Housing for a crawler's arm drive: one motor turns two lead screws through gears, with electronics behind. 12 a year; IP65. From the front face's foot, in mm: x across, y back, z up.
- Deck: M5 from below, (±32, y 6.5), (±42, y 56).
- Screws (±60, z 27): seal 24 x 5, bearing 26 x 8, keeper M3 at ±11.5.
- Motor in front (0, z 85.8): pilot 22, four M4 on 32.
- Idle gears, 34 teeth, module 1.5, y 18.5 to 26.5: 8 mm pins (±30, z 56.4), 910 N.
- Bulkhead from y 27, 9 thick: M4 (±26, 89), (±32, 16). Resistor: M3 (-12, 16).
- Behind it, 30 for boards. Lid: M3 (±81.5, 4.5), (±28, 3.3), (±81.5, 79.5), (±17, 109.7).
- Motor cables: M12 in front (±66.5, 66). On top: M12 (±71, y 20), (65, y 40), M16 (-65, y 40).

Gear centres and seal seats must agree, so the box is one block of 6061, and seals, bearings, motor and pins get their seats in one set-up.

The front wall is 13 mm thick: 5 mm for the seal plus 8 mm for the bearing. Behind it the gear room is cut close round the gears, down to that wall. The metal left between forms a land at 27 mm, on which the bulkhead seals and screws down. The land fails in five places: in both lower corners the gear room reaches the box's walls, over the motor's shaft only 0.2 mm is left, and beside each idle gear, where the roof starts to rise, only 0.5 mm. There the bulkhead's edge must be sealed to the wall beside it, with a bead of sealant all round.

The idle pins stand in bosses that rise to 18.4 mm. Their holes are 12 mm deep and blind, so 6.4 mm of metal keeps the water out.

Two round wells in the upper corners take the motor cables past the gears to the boards.

Behind the land the box opens to 6.5 mm walls and is 71 mm deep, 35 mm of it free behind the bulkhead. It is 172 mm wide and 84 mm high, and rises to 113 mm only over the motor's shaft. The front feet are tapped blind into the solid part.

The part in build123d (millimetres):

```python
"""Rear box."""

import math
from functools import cache
from build123d import *

PITCH = {3: 0.5, 4: 0.7, 5: 0.8, 6: 1, 8: 1.25, 10: 1.5, 12: 1.5, 16: 1.5, 20: 1.5}  # from M12 on they are fine threads, EN 60423
CLEAR = {3: 3.4, 4: 4.5, 5: 5.5, 6: 6.6, 8: 9, 10: 10.5}
BEARINGS = {"688": (8, 16, 5), "6000": (10, 26, 8), "6001": (12, 28, 8), "6802": (15, 24, 5), "6804": (20, 32, 7), "6805": (25, 37, 7), "6807": (35, 47, 7), "6902": (15, 28, 7)}  # all 2RS, clearance C3
LEAD_IN = 0.5  # chamfer of seats and shaft ends
DOWEL_GRIP, SEAL_GRIP = 0.02, 0.005  # taken off the hole of a dowel that carries load, and off a lip seal's
HOUSING = {size: round(outside - (0.015 if size == "6001" else 0.005), 3) for size, (_, outside, _) in BEARINGS.items()}  # K7, and N7 where the outer ring turns
SPUR_M = 1.5
SEAL_W = 5
IDLE_PIN_SEAT = 8 - DOWEL_GRIP
MOTOR_PILOT = 22
MOTOR_PCD = 32
MOTOR_SCREWS = [(s * MOTOR_PCD / 8 ** 0.5, t * MOTOR_PCD / 8 ** 0.5) for s in (-1, 1) for t in (-1, 1)]
WALL_T = 13
SCREW_RISE = 27
SCREW_SEAL = (15, 24, SEAL_W)
KEEPER_SCREWS = [(s * 11.5, t * 11.5) for s in (-1, 1) for t in (-1, 1)]
ARM_X = 60
HUB_FACE = 19
HUB_SHOULDER = 8
ARM_TEETH = (22, 34)
IDLER_FACE = HUB_FACE - 0.5
ARM_MOTOR_RISE = math.sqrt((SPUR_M * sum(ARM_TEETH)) ** 2 - ARM_X ** 2)
ARM_SHAFTS = [(-ARM_X, SCREW_RISE), (ARM_X, SCREW_RISE), (0, SCREW_RISE + ARM_MOTOR_RISE)]  # up from the deck
ARM_IDLERS = [(s * ARM_X / 2, SCREW_RISE + ARM_MOTOR_RISE / 2) for s in (-1, 1)]
GEAR_LAND = HUB_FACE + HUB_SHOULDER
GEAR_BRIDGE_SCREWS = [(s * x, z) for s in (-1, 1) for x, z in ((26, 89), (32, 16))]
REAR_X = 86
REAR_H = 84
REAR_HUMP = 113
REAR_DEPTH = 71
REAR_WALL = 6.5
REAR_LID_SCREWS = [(s * x, z) for s in (-1, 1) for x, z in ((81.5, 4.5), (28, 3.3), (81.5, 79.5), (17, 109.7))]
REAR_FEET = [(s * x, y) for s in (-1, 1) for x, y in ((32, 6.5), (42, 56))]
MOTOR_GLANDS, REAR_GLANDS, REAR_SOCKET = [(-66.5, 66), (66.5, 66)], [(-71, 20), (71, 20), (65, 40)], (-65, 40)  # all clear of the boards' parts
REAR_DUMP = (-12, 16)
REAR_CORNER = 10  # inside; in both upper corners a well leads the cables past the gears' room
CABLE_WELLS = [(s * (REAR_X - REAR_WALL - REAR_CORNER), REAR_H - REAR_WALL - REAR_CORNER) for s in (-1, 1)]
X, Y, Z = Vector(1, 0, 0), Vector(0, 1, 0), Vector(0, 0, 1)


def at(point, way=Z, x=None):
    """A place whose z axis points along way."""
    return Location(Plane(origin=point, z_dir=way, x_dir=x or (Y if abs(Vector(way).X) > 0.9 else X)))


def seats(way, level, spots):
    """Places on the face that looks along way, at that coordinate; spots are its other two coordinates."""
    axis = max(range(3), key=lambda i: abs(tuple(way)[i]))
    return [at((*spot[:axis], level, *spot[axis:]), way) for spot in spots]


def rect(u0, u1, v0, v1, r=0):
    with BuildSketch() as sketch:
        with Locations(((u0 + u1) / 2, (v0 + v1) / 2)):
            RectangleRounded(abs(u1 - u0), abs(v1 - v0), r) if r else Rectangle(abs(u1 - u0), abs(v1 - v0))
    return sketch.sketch


def panel(length, width, r=0):
    return rect(-length / 2, length / 2, -width / 2, width / 2, r)


def disc(d, *spots):
    with BuildSketch() as sketch:
        with Locations(*(spots or [(0, 0)])):
            Circle(d / 2)
    return sketch.sketch


def outline(*corners):
    """A polygon; a third number rounds that corner."""
    points = [c[:2] for c in corners]
    turn = sum(a[0] * b[1] - a[1] * b[0] for a, b in zip(points, points[1:] + points[:1]))
    face = Face(Wire.make_polygon(points if turn > 0 else points[::-1]))
    for u, v, r in (c for c in corners if len(c) == 3):
        face = face.fillet_2d(r, [face.vertices().sort_by_distance((u, v, 0))[0]])
    return Sketch([face])


def mirrored(*half):
    """A polygon that is symmetric about u = 0, from its corners at u > 0."""
    return outline(*half, *((-c[0], *c[1:]) for c in half[::-1]))


def pad(sketch, axis, start, end, mode=Mode.ADD):
    """Extrudes a sketch along an axis. Its u and v are the other two axes, in the order x, y, z."""
    plane = Plane.YZ.offset(start) if axis == X else Plane.XZ.offset(-start) if axis == Y else Plane.XY.offset(start)
    extrude(plane * sketch, amount=abs(end - start), dir=axis * math.copysign(1, end - start), mode=mode)


def cut(sketch, axis, start, end):
    pad(sketch, axis, start, end, Mode.SUBTRACT)


def section(*corners):
    """Half the section of a round piece, from (diameter, z); a third number chamfers that corner."""
    points, spots = [], [Vector(c[0] / 2, c[1]) for c in corners]
    for k, c in enumerate(corners):
        near = (spots[k - 1], spots[(k + 1) % len(spots)])
        points += [spots[k] + (n - spots[k]).normalized() * c[2] for n in near] if len(c) == 3 else [spots[k]]
    return Plane.XZ * outline(*((p.X, p.Y) for p in points))


def sunk(places, *corners):
    """Cuts a round hole of that section, which runs down from z = 0, at each place."""
    tool = Solid.revolve(section((0, 0), *corners, (0, corners[-1][1])).face(), 360, Axis.Z)
    with Locations(*places):
        add(tool, mode=Mode.SUBTRACT)


def drill(places, d, depth):
    sunk(places, (d, 0), (d, -depth))


def seat(places, d, depth):
    """A reamed or bored seat with a lead-in."""
    sunk(places, (d + 2 * LEAD_IN, 0), (d, -LEAD_IN), (d, -depth))


def bearing_seat(places, size, depth=None):
    seat(places, HOUSING[size], depth or BEARINGS[size][2])


def seal_seat(places, seal, depth):
    seat(places, seal[1] - SEAL_GRIP, depth)


def tap(places, m, depth):
    """A blind thread, with the core hole running on under it."""
    core = m - PITCH[m]
    sunk(places, (m, 0), (m, -depth), (core, -depth), (core, -depth - 2 * PITCH[m]))


def tap_through(places, m, depth):
    drill(places, m, depth)


def gland_hole(places, m, depth):
    """A gland's thread, and the cable's way on from it."""
    core = m - PITCH[m]
    sunk(places, (m, 0), (m, -8), (core, -8), (core, -depth)) if depth > 11 else tap_through(places, m, depth)


def screw_entry(face):
    """A lead screw's way through a wall, from its wet face inward: lip seal, fixed bearing, and the threads for that bearing's keeper."""
    seal_seat([face * at((0, 0, 0), -Z)], SCREW_SEAL, SEAL_W)
    bearing_seat([face * at((0, 0, WALL_T))], "6000")
    tap([face * place for place in seats(Z, WALL_T, KEEPER_SCREWS)], 3, 7)


def rear_outline(inset=0, r=4):
    return mirrored((REAR_X - inset, inset, r), (REAR_X - inset, REAR_H - inset, r), (51 - inset * 0.4, REAR_H - inset, 10), (23 - inset * 0.4, REAR_HUMP - inset, 10))


def arm_gear_room():
    """Round the five gears, the motor's screws and the bearings' keepers."""
    corner = panel(2 * (REAR_X - REAR_WALL - ARM_X), 2 * (SCREW_RISE - REAR_WALL), REAR_CORNER)
    return disc(SPUR_M * (ARM_TEETH[1] + 2) + 2, *ARM_IDLERS) + disc(41, ARM_SHAFTS[2]) + [Pos(*spot) * corner for spot in ARM_SHAFTS[:2]]


@cache
def make_rear_box():  # on the deck, y from its front
    motor, boss = ARM_SHAFTS[2], IDLER_FACE - 0.1
    with BuildPart() as p:
        pad(rear_outline(), Y, 0, REAR_DEPTH)
        cut(rear_outline(REAR_WALL, REAR_CORNER), Y, GEAR_LAND, REAR_DEPTH)
        cut(arm_gear_room() + disc(2 * REAR_CORNER, *CABLE_WELLS), Y, WALL_T, GEAR_LAND)
        pad(disc(14, *ARM_IDLERS), Y, WALL_T, boss)
        seat(seats(Y, boss, ARM_IDLERS), IDLE_PIN_SEAT, 12)
        tap(seats(Y, GEAR_LAND, GEAR_BRIDGE_SCREWS), 4, 9)
        tap(seats(Y, GEAR_LAND, [REAR_DUMP]), 3, 7)
        for face in seats(Y, 0, ARM_SHAFTS[:2]):
            screw_entry(face)
        seat(seats(-Y, 0, [motor]), MOTOR_PILOT, WALL_T)
        drill(seats(-Y, 0, [(u, motor[1] + v) for u, v in MOTOR_SCREWS]), CLEAR[4], WALL_T)
        tap(seats(Y, REAR_DEPTH, REAR_LID_SCREWS), 3, 8)
        tap(seats(-Z, 0, REAR_FEET[::2]), 5, 10)
        tap_through(seats(-Z, 0, REAR_FEET[1::2]), 5, REAR_WALL)
        gland_hole(seats(Z, REAR_H, REAR_GLANDS), 12, REAR_WALL + 4)
        gland_hole(seats(Z, REAR_H, [REAR_SOCKET]), 16, REAR_WALL + 1)
        gland_hole(seats(-Y, 0, MOTOR_GLANDS), 12, WALL_T)
    return p.part


result = make_rear_box()
```
